- A rubber lip seal keeps slush out of a robot's wheel bearings. This part gives the lip something to run on, and spaces the wheel hub from the bearing.
- Datum: the outer face of the bearing's inner ring, which is 27 mm across there.
- The axle through it is 19.98 mm in diameter.
- The hub's face is at 16 mm. The hub is of aluminium 6061-T6, and its keyway, 6 mm wide, cuts across the ring on which this part bears.
- The seal is 28 × 42 × 7; its lips touch at about 7 and 11.5 mm. It is already in place when this part is pushed in.
- An M8 end bolt clamps hub, this part and inner ring together with up to 17 kN.
- It turns with the axle at 75 rpm, in water and grit.
- 1,200 a year are needed.

The seal fixes the running diameter at 28 mm, and the hub's position fixes the length at 16 mm. What remains is the surface, the ends and the material.

Rust would tear the lip, so the steel must be stainless. A lip that runs in grit also needs a track of about 55 HRC, or a groove wears under it and lets slush in. Stainless 303 turns well, but it is too soft for this place: it has 26 HRC at most. So I use stainless 1.4034 (X46Cr13), hardened to 55 HRC after turning. It is tempered below 200 °C, which keeps both its hardness and its resistance to rust. The part is bored and turned in one chucking, with 0.2 mm left on the diameters of bore and track for grinding. Hardening warps it slightly, so the bore is ground to 20 mm after that. The track is then plunge-ground, because spiral turning marks would pump water past the lip. For that the part sits on a mandrel that fits its bore, so the track runs true to the axle.

Each end tapers over 3 mm down to 25.2 mm. The taper spreads the lip as the sleeve goes in. With both ends alike the fitter can't put it in the wrong way round. The track between them runs from 3 to 13 mm and covers both lips.

At 25.2 mm the inner end face stays on the bearing's inner ring, which is 27 mm across. It passes the clamp force at 17,000 / 152 = 112 MPa. At the other end the hub's keyway takes 13 mm² of the contact, which leaves 17,000 / 139 = 122 MPa. The hub's aluminium yields at about 275 MPa, so it bears that.

The model, in build123d:

```python
"""Seal sleeve. The seal's lip runs on it; it passes the end bolt's pull from the hub to the bearing. Either end leads into the seal."""

from build123d import *

AXLE_D = 20
SEAL_D = 28
SLEEVE_L, SLEEVE_LEAD, SLEEVE_TIP = 16, 3, 25.2  # lead-in to DIN 3760


def outline(*corners):
    """A face through corners (x, y), or (x, y, radius) where it is rounded."""
    with BuildSketch() as face:
        Polygon(*[c[:2] for c in corners], align=None)
        for x, y, radius in (c for c in corners if len(c) == 3):
            fillet(face.vertices().sort_by_distance((x, y, 0))[0], radius)
    return face.sketch


def turned(*corners):
    """A round piece about z from its half section, corners (radius, z)."""
    with BuildPart() as part:
        with BuildSketch(Plane.XZ):
            add(outline(*corners))
        revolve(axis=Axis.Z)
    return part.part


bore, out, tip = AXLE_D / 2, SEAL_D / 2, SLEEVE_TIP / 2

# Stainless 1.4034, hardened to 55 HRC after turning; then the bore is ground, and the track after it
result = turned((bore + 0.5, 0), (tip, 0), (out, SLEEVE_LEAD), (out, SLEEVE_L - SLEEVE_LEAD), (tip, SLEEVE_L), (bore + 0.5, SLEEVE_L), (bore, SLEEVE_L - 0.5), (bore, 0.5))
```
